- Weather cover for the power board at the back of a cargo drone; it also houses two satellite antennas.
- Datum: middle of the rear cross member's top; y aft, z up, mm.
- Fixing: M4 threads in the member at x = ±94 and ±118, y = -13.
- Floor plate at z = -60, reaching x = ±180 and y = 75. Leads rise to z = 30 as far as y = 55.
- Antennas: 26 across, 48 high, upright, clear sky, 300 or more apart.
- Battery lid, lifted out upward: 255 wide up to y = -30, its tongue 124 narrowing to 98 at y = 15.
- Foam wall at the battery socket: 124 wide, y = 20 to 26, top z = 33.
- Frame rails along x = ±150 to ±180, z = -60 to 0, ending at y = 52.
- Hinge fittings outside x = 180, up to z = 0 and y = 35.
- A folded arm lies beyond x = 209.
- Sun, rain, wash. 200 a year.

Antennas need a roof that radio passes through, and the board needs one that water doesn't. Moulded ASA, 2.5 mm thick, does both and stands sunlight unpainted.

Two round stubs rise to z = 100 at x = ±160, so the antennas stand 320 mm apart, with their tops above everything else on this cover. Each stub is 34 mm wide near its top, which leaves 1.5 mm round the antenna. It tapers by 7.5°, so a core pulls out easily, and its root is rounded.

The cover ends at y = 79, only 92 mm beyond the fixing threads, so four screws through the floor of the battery's step are enough. That step's walls lean 3° where the mould's halves meet. Its socket notch, 120 mm wide, bites 2 mm into the top of the foam wall.

The sides stop at x = 190, clear of the folded arm, and are notched up to z = 2 over the hinges, which are castings and may stray by a millimetre. Alone, that would leave an open slot on each side, 2 mm high and about 100 mm long, through which a hose can wet the live board. So a strip of closed-cell EPDM foam, 10 mm thick and 15 mm high, is stuck inside each side along the notch, with its foot at z = -2. It reaches 6 mm over the rail, whose top squeezes it by 2 mm. With a notch up to z = 7, the strip would hang 9 mm below the side, bare to the hose, and only 6 mm of its height would be stuck; now 11 mm is.

CAD program (CadQuery, mm):

```python
"""Tail cover. The brief's datum is at (0, 260, 549) here."""

import math
import cadquery as cq

CLEAR = {3: 3.4, 4: 4.5, 5: 5.5, 6: 6.6, 8: 9.0}  # ISO 273, medium
COVE = 1.25
RAIL_Z = 519
RAIL_H = 60
DECK = RAIL_Z + RAIL_H / 2
CROSS_Y, CROSS_W = 260, 40  # cross members
PORT_Y = 13
COVER_WALL = 2.5
CREASE_BLEND = 2  # to each side of a crease, on the inside
TAIL_RIM, TAIL_SIDE, TAIL_LEAN, TAIL_NOTCH = 483, 190, 3, 551  # the notch clears the hinges by 2, and a foam strip stuck inside each side closes that gap
TAIL_RIBS = [[(62, 235), (62, 276, 603), (62, 302, 601), (62, 335, 572), (62, 339)],
             [(116, 200), (116, 244, 637), (116, 266, 636), (116, 335, 578), (116, 339)],
             [(140, 160), (140, 211, 624), (140, 282, 625), (140, 335, 578), (140, 339)],
             [(172, 160), (172, 211, 623), (172, 282, 623), (172, 335, 578), (172, 339)],
             [(None, 172), (None, 221, 616), (None, 282, 617), (None, 332, 575), (None, 336)]]
TAIL_BLENDS = (7, 7, 7)
WELL = [(139, 100), (139, 234), (118, 256), (84, 260), (64, 282)]  # round the battery's lid
WELL_DRAFT, NOTCH_X, NOTCH_Y, SOCKET_NOTCH = 3, 177, 298, (120, 580)  # the mould's halves shut on each other at that draft, in the socket's notch
COVER_SCREW_X = (94, 118)
STUB_AT, STUB_D, STUB_TOP, STUB_TAPER = (160, 263), 34, 649, 7.5


def both_sides(half):
    """The whole of an outline that is symmetric about x = 0."""
    return [*half, *((-x, *rest) for x, *rest in reversed(half))]


def inset(grid, wall, closed=False):
    """A grid of points moved by wall along the normals of the facets that meet in each."""
    moved = []
    for i, row in enumerate(grid):
        moved.append([])
        for j, point in enumerate(row):
            normals = [(grid[i + a][j] - point).cross(row[(j + b) % len(row)] - point).normalized() * (a * b) for a in (-1, 1) for b in (-1, 1)
                       if 0 <= i + a < len(grid) and (closed or 0 <= j + b < len(row))]
            mean = sum(normals, cq.Vector()).normalized()
            moved[-1].append(point + mean * (wall * len(normals) / sum(mean.dot(n) for n in normals)))
    return moved


def at_height(a, b, z):
    return a + (b - a) * ((z - a.z) / (b.z - a.z))


def blended(points, blends):
    """The straights and curves of a closed outline, as their control points; each inner corner is blended over the given length."""
    runs, last = [], points[0]
    for before, corner, after, length in zip(points, points[1:], points[2:], blends):
        start, end = (corner + (p - corner).normalized() * length for p in (before, after))
        runs += [(last, start), (start, corner, end)]
        last = end
    return [*runs, (last, points[-1]), (points[-1], points[0])]


def edge_of(run):
    return cq.Edge.makeLine(*run) if len(run) == 2 else cq.Edge.makeBezier(list(run))


def wire_of(runs):
    return cq.Wire.assembleEdges([edge_of(run) for run in runs])


def ruled_strip(start, end):
    """The faces straight from one outline to the next."""
    return [cq.Face.makeRuledSurface(edge_of(a), edge_of(b)) for a, b in zip(start, end)]


def crease_strip(start, rib, end):
    """The faces that curve from one outline to the next, with the rib as their control points."""
    sections = []
    for t in (i / 8 for i in range(9)):
        runs = [[a * (1 - t) ** 2 + b * (2 * t * (1 - t)) + c * t ** 2 for a, b, c in zip(*net)] for net in zip(start, rib, end)]
        sections.append(wire_of(runs))
    return [face for face in cq.Solid.makeLoft(sections).Faces() if face.geomType() != "PLANE"]


def smooth_loft(ribs, length):
    """Ruled from one blended outline to the next, with each crease blended over about that length."""
    def toward(rib, other):
        share = length * len(rib) / sum((b[0] - a[0]).Length for a, b in zip(rib, other))
        return [[p + (q - p) * share for p, q in zip(a, b)] for a, b in zip(rib, other)]

    skin, last = [], ribs[0]
    for before, rib, after in zip(ribs, ribs[1:], ribs[2:]):
        start, end = toward(rib, before), toward(rib, after)
        skin += ruled_strip(last, start) + crease_strip(start, rib, end)
        last = end
    skin += ruled_strip(last, ribs[-1])
    ends = [cq.Face.makeFromWires(wire_of(rib)) for rib in (ribs[0], ribs[-1])]
    return cq.Solid.makeSolid(cq.Shell.makeShell([*skin, *ends])).fix()


def where_meet(*bodies):
    """A filter for the edges in which the surfaces of the bodies meet."""
    skins = [cq.Compound.makeCompound(body.faces().vals()) for body in bodies]

    def meets(edge):
        middle = cq.Vertex.makeVertex(*edge.positionAt(0.5).toTuple())
        return all(middle.distance(skin) < 0.01 for skin in skins)

    return meets


DECK_SCREWS = [(s * x, -PORT_Y) for s in (-1, 1) for x in COVER_SCREW_X]


def cover_body(ribs, blends, rim, side, lean, wall, below):
    """The solid under a cover's skin, or wall further in; it reaches below the rim."""
    slope = math.tan(math.radians(lean))
    rows = [[cq.Vector(p[0] or 0, p[1], p[2] if len(p) > 2 else rim) for p in rib] for rib in ribs]
    rows[-1] = [cq.Vector(side - (p.z - rim) * slope, p.y, p.z) for p in rows[-1]]
    rows = inset([[cq.Vector(-p.x, p.y, p.z) for p in rows[0]], *rows], -wall)[1:]
    rows = [[at_height(row[0], row[1], rim - below), *row[1:-1], at_height(row[-1], row[-2], rim - below)] for row in rows]
    off_side = lambda p: side - wall - (p.z - rim) * slope - p.x
    rows[-1] = [a + (b - a) * (off_side(a) / (off_side(a) - off_side(b))) for a, b in zip(rows[-2], rows[-1])]
    rows = [[cq.Vector(-p.x, p.y, p.z) for p in row] for row in reversed(rows)] + rows
    outlines = [blended(row, [b - wall / 3 for b in blends]) for row in rows]
    if not wall:
        return cq.Workplane(obj=cq.Solid.makeLoft([wire_of(runs) for runs in outlines], True))
    room = cq.Workplane(obj=smooth_loft(outlines, CREASE_BLEND))
    return room.faces("<X or >X").edges().filter(lambda edge: edge.Center().z > rim).fillet(COVE)


def well(wall):
    """The step round the battery's lid, whose floor lies on the cross member."""
    floor, height = DECK + COVER_WALL - wall, 120
    edge = cq.Wire.makePolygon([cq.Vector(x, y, floor) for x, y in both_sides(WELL)], close=True)
    edge = edge.fillet2D(8, edge.Vertices())
    if wall:
        edge = edge.offset2D(wall, "arc")[0]
    top = edge.offset2D(height * math.tan(math.radians(WELL_DRAFT)), "intersection")[0].translate(cq.Vector(0, 0, height))
    room = cq.Workplane(obj=cq.Solid.makeLoft([edge, top])).clean()
    return room if wall else room.faces("<Z").edges().fillet(COVE)


def with_well(body, wall):
    """On the inside, the corner between the skin and the well's wall is rounded."""
    step = well(wall)
    stepped = body.cut(step)
    if not wall:
        return stepped
    meets = where_meet(step, body)
    return stepped.edges().filter(lambda edge: edge.Center().z > DECK + 1 and meets(edge)).fillet(COVE)


def antenna_stub(wall):
    r, top, slope = STUB_D / 2 - wall, STUB_TOP - wall, math.tan(math.radians(STUB_TAPER))
    edge = [(r, top)] if wall else [(r - 1.5, top), (r + 1.5 * slope, top - 1.5)]
    profile = [(0, top), *edge, (r + 32 * slope, top - 32), (0, top - 32)]
    stub = cq.Workplane("XZ").polyline(profile).close().revolve(360, (0, 0, 0), (0, 1, 0))
    return stub.edges(">Z").fillet(COVE) if wall else stub


def tail_body(wall=0, below=0):
    skin = with_well(cover_body(TAIL_RIBS, TAIL_BLENDS, TAIL_RIM, TAIL_SIDE, TAIL_LEAN, wall, below), wall)
    stub = antenna_stub(wall).rotate((0, 0, 0), (0, 0, 1), -90)
    stubs = stub.translate((-STUB_AT[0], STUB_AT[1], 0)).union(stub.translate((STUB_AT[0], STUB_AT[1], 0)))
    body = skin.union(stubs)
    return body if wall else body.edges().filter(where_meet(stubs, skin)).fillet(COVE)


def cover_openings(notch):
    """For the frame, the hinges, the battery and its socket."""
    lean = 0.02 * (notch - 440)
    openings = (
        cq.Workplane("YZ")
        .polyline([(0, 440), (NOTCH_Y + lean, 440), (NOTCH_Y + 0.02 * (notch - DECK), DECK), (0, DECK)])
        .close()
        .extrude(220, both=True)
    )
    for s in (-1, 1):
        openings = openings.union(
            cq.Workplane("YZ", origin=(s * NOTCH_X, 0, 0))
            .polyline([(0, 440), (NOTCH_Y + lean, 440), (NOTCH_Y, notch), (0, notch)])
            .close()
            .extrude(s * 40)
        )
    battery = cq.Workplane("XY", origin=(-WELL[0][0] + 2, 0, DECK - 1)).box(
        2 * (WELL[0][0] - 2), CROSS_Y - CROSS_W / 2 - 4, COVER_WALL + 2, centered=False)
    socket = (
        cq.Workplane("XZ")
        .polyline(both_sides([(SOCKET_NOTCH[0] / 2 + 1, DECK - 1), (SOCKET_NOTCH[0] / 2, SOCKET_NOTCH[1])]))
        .close()
        .extrude(-NOTCH_Y)
    )
    screws = (
        cq.Workplane("XY", origin=(0, CROSS_Y, DECK - 1))
        .pushPoints(DECK_SCREWS)
        .circle(CLEAR[4] / 2)
        .extrude(COVER_WALL + 2)
    )
    return openings.union(battery).union(socket).union(screws)


def tail_room():
    return tail_body(COVER_WALL, 1)


result = tail_body().cut(tail_room()).cut(cover_openings(TAIL_NOTCH))
```
